Between an AGV's two drive wheels, this case turns with the crown gear and carries the differential gears. It passes on 140 N m, 350 N m at peak; the wheels' weight does not reach it. 200 a year, running in grease.

Distances along the axle are from its middle.

- Two side gears, 50.5 mm across, thrust outwards at ±21.5 mm. Half shafts, 24.7 mm thick, enter them from both ends.
- Two spider gears thrust at 28 mm from the axle's line, on a 12 mm pin across the middle. A 3 × 30 mm spring pin must lock it, 30.5 mm off the line.
- The crown gear has a 68 mm bore, its back at +31 mm, and eight M6 threads on an 84 mm circle.
- Ball bearings 45 × 68 × 12 mm sit at 38 to 50 mm on both sides.

The thrust distances include a 1 mm washer behind each gear, 38 mm across on the side gears and 24 mm on the spider gears. Each pair of gears needs 0.2 mm of end play in all.

A case in two halves would need its own joint and dowels. One piece with a window right through keeps both bearing journals in line, and the meshed gears slide in from the side.

The window is 56.2 × 43.2 mm: the gears' thrust faces plus 0.2 mm. It clears the 50.5 mm side gears, and its edge has a lead-in for the washers.

The body fits the crown gear's 68 mm bore, which leaves two webs at most 5.9 mm thick. At 350 N m the pin loads each with about 5.6 kN. Treated as a cantilever, a web sees about 200 MPa, so I use quenched and tempered 42CrMo4.

A flange 100 mm across and 6 mm thick backs the crown gear, with sunk screws. The spring pin's hole runs right through, so the pin can be driven out again. The ends are bored 25 mm for the half shafts.

It is turned from bar, the window is milled from both sides, and both journals are ground in one holding.

CAD program (build123d, mm):

```python
"""Differential case. The cross pin lies along x; the gears slide in through the window, along y."""

import math
from build123d import *

EDGE = 0.5  # lead-in on bores and shaft ends
FIT = 0.04  # comes off the shaft in a sliding or running fit
TIGHT = 0.015  # goes on the shaft under a rolling bearing, m5
FLOAT = 0.2  # end play of each pair of gears in the case, in all
CLEAR = {5: 5.5, 6: 6.6, 8: 9, 10: 11}  # clearance holes
SINK = {5: 11.2, 6: 13.44}  # countersinks for ISO 10642
CROWN_BACK = 31
CROWN_PCD, CROWN_SCREWS = 84, 8
CASE_BEARING = (45, 68, 12)  # 6909
CASE_D, CASE_END, CASE_BORE = 68, 28, 25
CASE_FLANGE_D, CASE_FLANGE_T = 100, 6
CASE_SHOULDER_D, CASE_SEAT = 52, 38
SIDE_BACK, SPIDER_BACK = 20.5, 27  # backs of the gears
THRUST_T, WINDOW_R, WINDOW_EDGE = 1, 8.5, 1
CROSS_PIN_D = 12
LOCK_PIN_D = 3
LOCK_PIN_AT = 30.5
DOWN = (Align.CENTER, Align.CENTER, Align.MAX)


def polar(radius, degrees):
    return radius * math.cos(math.radians(degrees)), radius * math.sin(math.radians(degrees))


def circle_of(diameter, count, start=0):
    return [polar(diameter / 2, start + 360 * k / count) for k in range(count)]


def chamfered(corners):
    """The (diameter, z) points of a turned outline; a third number breaks that corner by so much."""
    points = []
    for k, (d, z, *edge) in enumerate(corners):
        if not edge:
            points.append((d, z))
            continue
        for other in (corners[k - 1], corners[(k + 1) % len(corners)]):
            way = Vector((other[0] - d) / 2, other[1] - z).normalized() * edge[0]
            points.append((d + 2 * way.X, z + way.Y))
    return points


def half_section(corners):
    """The sketch that is revolved about z."""
    with BuildSketch(Plane.XZ) as section:
        with BuildLine():
            Polyline(*[(d / 2, z) for d, z in chamfered(corners)], close=True)
        make_face()
    return section.sketch


def holes(d, depth, points=((0, 0),), top=0, plane=Plane.XY, edge=0):
    """Cuts holes down from a plane into the part that is being built; edge is the chamfer at their mouths."""
    with Locations(plane.offset(top).location), Locations(*points):
        Cylinder(d / 2, depth, align=DOWN, mode=Mode.SUBTRACT)
        if edge:
            Cone(d / 2, d / 2 + edge, edge, align=DOWN, mode=Mode.SUBTRACT)


CROWN_HOLES = circle_of(CROWN_PCD, CROWN_SCREWS, 180 / CROWN_SCREWS)
CASE_JOURNAL = CASE_BEARING[0] + TIGHT
CASE_HALF, CASE_BACK = CASE_SEAT + CASE_BEARING[2], CROWN_BACK + CASE_FLANGE_T
CASE_WINDOW = (2 * (SPIDER_BACK + THRUST_T) + FLOAT, 2 * (SIDE_BACK + THRUST_T) + FLOAT)
DIFFERENTIAL_CASE = [(CASE_BORE, -CASE_HALF, EDGE), (CASE_JOURNAL, -CASE_HALF, 1), (CASE_JOURNAL, -CASE_SEAT), (CASE_SHOULDER_D, -CASE_SEAT), (CASE_SHOULDER_D, -CASE_END),
                     (CASE_D - FIT, -CASE_END, EDGE), (CASE_D - FIT, CROWN_BACK), (CASE_FLANGE_D, CROWN_BACK, EDGE), (CASE_FLANGE_D, CASE_BACK), (CASE_SHOULDER_D, CASE_BACK),
                     (CASE_SHOULDER_D, CASE_SEAT), (CASE_JOURNAL, CASE_SEAT), (CASE_JOURNAL, CASE_HALF, 1), (CASE_BORE, CASE_HALF, EDGE)]

with BuildPart() as case:
    revolve(half_section(DIFFERENTIAL_CASE), Axis.Z)
    with BuildSketch(Plane.XZ):
        RectangleRounded(*CASE_WINDOW, WINDOW_R)
    extrude(amount=CASE_D / 2, both=True, mode=Mode.SUBTRACT)
    with BuildSketch(Plane.ZX.offset(CASE_D / 2 - WINDOW_EDGE)):  # lead-in, where the side washers arrive
        RectangleRounded(*CASE_WINDOW[::-1], WINDOW_R)
    extrude(amount=WINDOW_EDGE, taper=-45, mode=Mode.SUBTRACT)
    holes(CROSS_PIN_D, CASE_D, top=CASE_D / 2, plane=Plane.YZ)
    holes(LOCK_PIN_D, CASE_BACK + CASE_END, [(LOCK_PIN_AT, 0)], CASE_BACK)  # right through, so that the spring pin can be driven out
    with Locations(*[(x, y, CASE_BACK) for x, y in CROWN_HOLES]):
        CounterSinkHole(CLEAR[6] / 2, SINK[6] / 2, CASE_FLANGE_T, counter_sink_angle=90)

result = case.part
```
